A stripped action camera, 30 g and 10.3 × 40 mm in section, rides on a drone in a soft holder that tilts by hand. Datum: hinge pivot, x right, y forward, z up, in mm. Heights marked * are from the camera's underside.

- The hinge's fixed half has two lugs, 3 wide and 3.1 in radius, at x = ±4.2, on a surface 3.2 below the pivot. An M2 screw along the pivot clamps the hinge, and friction holds the tilt.
- Upright, the holder should rest on that surface.
- The camera slides in from the left. Its lens needs a 24 mm circle at x = −15, 29.4* up, but only as far up as 38*, and its lamp an 8 mm circle at x = −4.6, 33.9* up.
- The power plug is at the back, 23 to 33* up, from the left to x = 4. The shutter button is on top at the right rear, beyond x = 6.
- A 40 g bump pulls with 12 N.
- 5,000 a year.

The holder has to grip, cushion and rub, and soft TPU does all three. It is injection moulded, with side cores for the sleeve and the pivot.

The sleeve is 20 mm wide with 1.1 mm walls. Its inside is 10.1 × 39.2 mm, 2% under the camera, so it stretches and grips. By estimate that holds about 40 N against the 12 N of a bump, still to be tested. Scallops in the front clear the lens and the lamp, and the lens stops against the edge of its scallop. The back is open toward the plug, and a corner is cut away at the shutter button.

Three lugs stand between and beside the two fixed ones, with 0.1 mm on each side, so the screw squeezes four faces. The left lug has a 3.2 mm hole for a threaded insert. Gussets join the lugs to the sleeve, whose underside lies 3.2 mm below the pivot and so rests on the base when upright.

The part in build123d (millimetres):

```python
"""Camera holder."""

from math import dist
from build123d import *

PIVOT_H = 3.2
PIVOT_BORE = 2.1
BASE_LUG_X = 4.2
BASE_LUG_W = 3
LUG_R, LUG_CORNER, LUG_BLEND, LUG_GUSSET = 2.8, 1.3, 2, 1
LUG_GAP = 0.1  # each side; the hinge screw squeezes the soft lugs onto the base's, on four faces
CAMERA_T, CAMERA_H, CAMERA_STRETCH = 10.3, 40, 0.02  # the sleeve stretches this much round a stripped camera, whose lens stops in the scallop
HOLDER_W, HOLDER_WALL, CUT_R = 20, 1.1, 1.2
HOLDER_BACK = 3.5
HOLDER_FRONT = HOLDER_BACK + round(CAMERA_T * (1 - CAMERA_STRETCH), 1) + 2 * HOLDER_WALL
HOLDER_TOP = round(CAMERA_H * (1 - CAMERA_STRETCH), 1) + 2 * HOLDER_WALL - PIVOT_H
BACK_EDGE_X, BACK_STEP_Z = -5, 7.3
PORT_X, PORT_Z = 4.4, (20.5, 31)
SHUTTER_X, SHUTTER_Y, SHUTTER_Z = 6, 10.5, 34
RIB_H = 0.3  # runs up the back, below the shutter button
LENS_AT, LENS_R = (-15, 27.3), 12
LAMP_AT, LAMP_R = (-4.6, 31.8), 4
BROW_Z = 36.3
TIP_CHAMFER = 0.2
PRESS_HOLE_D = 3.2
PRESS_SHANK_L = 3
NEAR = 0.01


def corners_near(sketch, points):
    return [v for v in sketch.vertices() if any(dist((v.X, v.Y), p) < NEAR for p in points)]


def sleeve_section(inset):
    """Side view of the holder's sleeve, inset from its outside."""
    with BuildSketch(Plane.YZ) as section:
        with Locations(((HOLDER_BACK + HOLDER_FRONT) / 2, (HOLDER_TOP - PIVOT_H) / 2)):
            Rectangle(HOLDER_FRONT - HOLDER_BACK - 2 * inset, HOLDER_TOP + PIVOT_H - 2 * inset)
        if inset < HOLDER_WALL:
            fillet(section.vertices(), HOLDER_WALL - inset)
    return section.sketch


half = HOLDER_W / 2
with BuildPart() as holder:
    # Sleeve
    extrude(sleeve_section(0), half, both=True)
    extrude(sleeve_section(HOLDER_WALL), half, both=True, mode=Mode.SUBTRACT)
    # Back: open toward the camera's power plug, and over its shutter button
    with BuildSketch(Plane.XZ):
        ceiling = HOLDER_TOP - HOLDER_WALL
        Polygon((-HOLDER_W, BACK_STEP_Z), (BACK_EDGE_X, BACK_STEP_Z), (BACK_EDGE_X, PORT_Z[0]), (PORT_X, PORT_Z[0]), (PORT_X, PORT_Z[1]),
                (BACK_EDGE_X, PORT_Z[1]), (BACK_EDGE_X, ceiling), (-HOLDER_W, ceiling), align=None)
        with Locations((SHUTTER_X, SHUTTER_Z)):
            Rectangle(half, half, align=(Align.MIN, Align.MIN))
    extrude(amount=-SHUTTER_Y, mode=Mode.SUBTRACT)
    # Front: scallops round the lens and the lamp, under a brow
    with BuildSketch(Plane.XZ.offset(-SHUTTER_Y)):
        for at, radius in ((LENS_AT, LENS_R), (LAMP_AT, LAMP_R)):
            with Locations(Location((*at, 0), (0, 0, 180))):
                Circle(radius)
        with Locations((0, BROW_Z)):
            Rectangle(4 * HOLDER_W, HOLDER_W, align=(Align.CENTER, Align.MIN), mode=Mode.SUBTRACT)
    extrude(amount=-HOLDER_FRONT, mode=Mode.SUBTRACT)
    fillet(holder.edges().filter_by(Axis.Y).filter_by_position(Axis.Z, BACK_STEP_Z - NEAR, SHUTTER_Z + NEAR), CUT_R)
    # Rib
    with Locations((SHUTTER_X, HOLDER_BACK, 0)):
        Box(half - SHUTTER_X, RIB_H, SHUTTER_Z - CUT_R, align=(Align.MIN, Align.MAX, Align.MIN))
    # Three gusseted lugs, with the nut's seat in the left one
    with BuildSketch(Plane.YZ) as lug:
        root, corners = HOLDER_BACK + HOLDER_WALL / 2, [(-LUG_CORNER, LUG_R), (-LUG_R, LUG_CORNER), (-LUG_R, -LUG_CORNER), (-LUG_CORNER, -LUG_R)]
        gusset = [(root, LUG_R + LUG_GUSSET), (HOLDER_BACK, LUG_R + LUG_GUSSET), (HOLDER_BACK - LUG_GUSSET, LUG_R)]
        Polygon((root, -LUG_R), *gusset, *corners, align=None)
        fillet(corners_near(lug, [*corners, gusset[2]]), LUG_BLEND)
        Circle(PIVOT_BORE / 2, mode=Mode.SUBTRACT)
    extrude(amount=half, both=True)
    with Locations((-BASE_LUG_X, HOLDER_BACK), (BASE_LUG_X, HOLDER_BACK)):
        Box(BASE_LUG_W + 2 * LUG_GAP, 4 * LUG_R, 4 * LUG_R, align=(Align.CENTER, Align.MAX, Align.CENTER), mode=Mode.SUBTRACT)
    with Locations(Plane.ZY.offset(half)):
        Hole(PRESS_HOLE_D / 2, PRESS_SHANK_L + TIP_CHAMFER)

result = holder.part
```
